Please design the half shell of a KF25 butterfly valve, 6,000 a year. Two meet on the plane of the stem; lengths along the pipe start there, radii at the pipe's axis.

- At 33.5 mm: ISO 2861 flange, 40 outside, 3 rim, 15° back, recess 26.2 x 2.5, neck 28 at most.
- Rubber seat between the halves: 33.5 outside, 23 bore, 21.2 wide, plus a 2 mm rim each side, 25.5 inside. Closing squeezes the width by a tenth.
- Stem 11.95, in a captive 14 mm bush from radius 14.5 to 32.5. Opposite, a 14 mm cup from 14.5 to 26.1, end radius 6.
- A 30 mm handle sleeve stands on a flat at 36; its legs, 20.2 apart, straddle both halves.

Gas: 0.01 mbar to 16 bar. Stay within 45 mm of the axis. Cost matters.

The shell must clamp the seat metal to metal and carry a vacuum flange. I take 304, forged: bar of 80 mm would weigh about 1.35 kg for a piece of about 0.4 kg. The flange, bore, pocket and joint face are then turned.

The pocket is 34.2 mm across and 9.5 deep, so two make 19 mm and squeeze the 21.2 mm seat by a tenth. Its floor carries a 26 mm lip with a groove outside it, 4 wide and 2 deeper, which holds the seat's rim against vacuum.

The plate is 10 mm thick, so a pair fits between the sleeve's legs with 0.2 mm of play. Four plain 6.6 mm holes on a 66.5 mm circle take M6 screws and nuts, so one piece serves both sides. At 78 mm across, the plate just holds the 10 mm heads.

The stem's way out narrows from 14 to 12.6 mm at radius 32.5. A 4 mm cross slot there leaves a square shoulder that keeps the bush in.

The part in FreeCAD (millimetres):

```python
"""Body half."""

import FreeCAD as App
import Part
from FreeCAD import Vector
from math import cos, radians, sin, tan

KF_D, KF_RIM, KF_TAPER = 40, 3, 15
RECESS_D, RECESS_DEPTH = 26.2, 2.5
NECK_D, BORE_D = 28, 23
BODY_D, PLATE_T, HALF_L = 78, 10, 33.5
BOSS_D, BOSS_TOP, CONE_TOP = 51, 14.5, 19
NECK_FILLET, FLANGE_FILLET, ROOT_FILLET, EDGE_ROUND = 2, 1.5, 0.4, 0.4
EDGE = 0.3
FLAT = 36
BOLT_CIRCLE, BOLT_HOLE_D, BOLT_ANGLES = 66.5, 6.6, (45, 135, 225, 315)
POCKET_D, POCKET_DEPTH = 34.2, 9.5
LIP_D, GROOVE_W, GROOVE_DEPTH, GROOVE_FILLET = 26, 4, 11.5, 0.5  # the lip's face seals, its flank keys the seat against vacuum
STEM_HOLE_D, CHANNEL_END_R = 12.6, 6
SLOT_W, SLOT_DEPTH = GROOVE_W, 7.5  # a relief that leaves the bush a square shoulder
RIM_BACK = HALF_L - KF_RIM
NECK_TOP = RIM_BACK - (KF_D - NECK_D) / 2 * tan(radians(KF_TAPER))
BOLTS = [(BOLT_CIRCLE / 2 * cos(radians(a)), BOLT_CIRCLE / 2 * sin(radians(a))) for a in BOLT_ANGLES]
PIVOT_END = 20
BUSH_D = 14
BUSH_START = 14.5
BUSH_L = 18
CUP_FLOOR = PIVOT_END + 0.1  # takes a push on the handle
BUSH_END = BUSH_START + BUSH_L


def profile(corners):
    """Face with the given corners, each a point and its fillet radius (0 for sharp)."""
    points = [p for p, r in corners]
    arcs, starts, ends = [], [], []
    for i, (p, r) in enumerate(corners):
        if r == 0:
            starts.append(p)
            ends.append(p)
            arcs.append(None)
            continue
        a = (points[i - 1] - p).normalize()
        b = (points[(i + 1) % len(points)] - p).normalize()
        half_angle = a.getAngle(b) / 2
        start = p + a * (r / tan(half_angle))
        end = p + b * (r / tan(half_angle))
        middle = p + (a + b).normalize() * (r / sin(half_angle) - r)
        starts.append(start)
        ends.append(end)
        arcs.append(Part.Arc(start, middle, end).toShape())
    edges = []
    for i, arc in enumerate(arcs):
        edges.append(Part.LineSegment(ends[i - 1], starts[i]).toShape())
        if arc:
            edges.append(arc)
    return Part.Face(Part.Wire(edges))


section = [
    (POCKET_D / 2 + EDGE, 0, 0),
    (BODY_D / 2 - EDGE, 0, 0),
    (BODY_D / 2, EDGE, 0),
    (BODY_D / 2, PLATE_T - EDGE, 0),
    (BODY_D / 2 - EDGE, PLATE_T, 0),
    (BOSS_D / 2, PLATE_T, ROOT_FILLET),
    (BOSS_D / 2, BOSS_TOP, EDGE_ROUND),
    (NECK_D / 2, CONE_TOP, NECK_FILLET),
    (NECK_D / 2, NECK_TOP, FLANGE_FILLET),
    (KF_D / 2, RIM_BACK, EDGE_ROUND),
    (KF_D / 2, HALF_L - EDGE, 0),
    (KF_D / 2 - EDGE, HALF_L, 0),
    (RECESS_D / 2, HALF_L, 0),
    (RECESS_D / 2, HALF_L - RECESS_DEPTH, 0),
    (BORE_D / 2, HALF_L - RECESS_DEPTH, 0),
    (BORE_D / 2, POCKET_DEPTH + EDGE, 0),
    (BORE_D / 2 + EDGE, POCKET_DEPTH, 0),
    (LIP_D / 2 - EDGE, POCKET_DEPTH, 0),
    (LIP_D / 2, POCKET_DEPTH + EDGE, 0),
    (LIP_D / 2, GROOVE_DEPTH, GROOVE_FILLET),
    (LIP_D / 2 + GROOVE_W, GROOVE_DEPTH, GROOVE_FILLET),
    (LIP_D / 2 + GROOVE_W, POCKET_DEPTH, 0),
    (POCKET_D / 2, POCKET_DEPTH, 0),
    (POCKET_D / 2, EDGE, 0),
]
half = profile([(Vector(x, 0, z), r) for x, z, r in section]).revolve(Vector(0, 0, 0), Vector(0, 0, 1), 360)

# Half of the seats for bush and cup, and of the stem's way out
seats = [
    (0, -CUP_FLOOR - CHANNEL_END_R, 0),
    (BUSH_D / 2, -CUP_FLOOR - CHANNEL_END_R, CHANNEL_END_R),
    (BUSH_D / 2, BUSH_END, 0),
    (STEM_HOLE_D / 2, BUSH_END, 0),
    (STEM_HOLE_D / 2, BODY_D, 0),
    (0, BODY_D, 0),
]
channel = profile([(Vector(0, y, -x), r) for x, y, r in seats]).revolve(Vector(0, 0, 0), Vector(0, 1, 0), 360)
half = half.cut(channel)

x, y, r = BUSH_D / 2, BUSH_END - SLOT_W / 2, SLOT_W / 2
slot = Part.Wire([
    Part.LineSegment(Vector(-x, y - r, 0), Vector(x, y - r, 0)).toShape(),
    Part.Arc(Vector(x, y - r, 0), Vector(x + r, y, 0), Vector(x, y + r, 0)).toShape(),
    Part.LineSegment(Vector(x, y + r, 0), Vector(-x, y + r, 0)).toShape(),
    Part.Arc(Vector(-x, y + r, 0), Vector(-x - r, y, 0), Vector(-x, y - r, 0)).toShape(),
])
half = half.cut(Part.Face(slot).extrude(Vector(0, 0, SLOT_DEPTH)))

half = half.cut(Part.makeBox(2 * BODY_D, BODY_D, 2 * HALF_L, Vector(-BODY_D, FLAT, -HALF_L / 2)))
for x, y in BOLTS:
    half = half.cut(Part.makeCylinder(BOLT_HOLE_D / 2, HALF_L + 1, Vector(x, y, -1)))

result = half.removeSplitter()
Part.show(result)
```
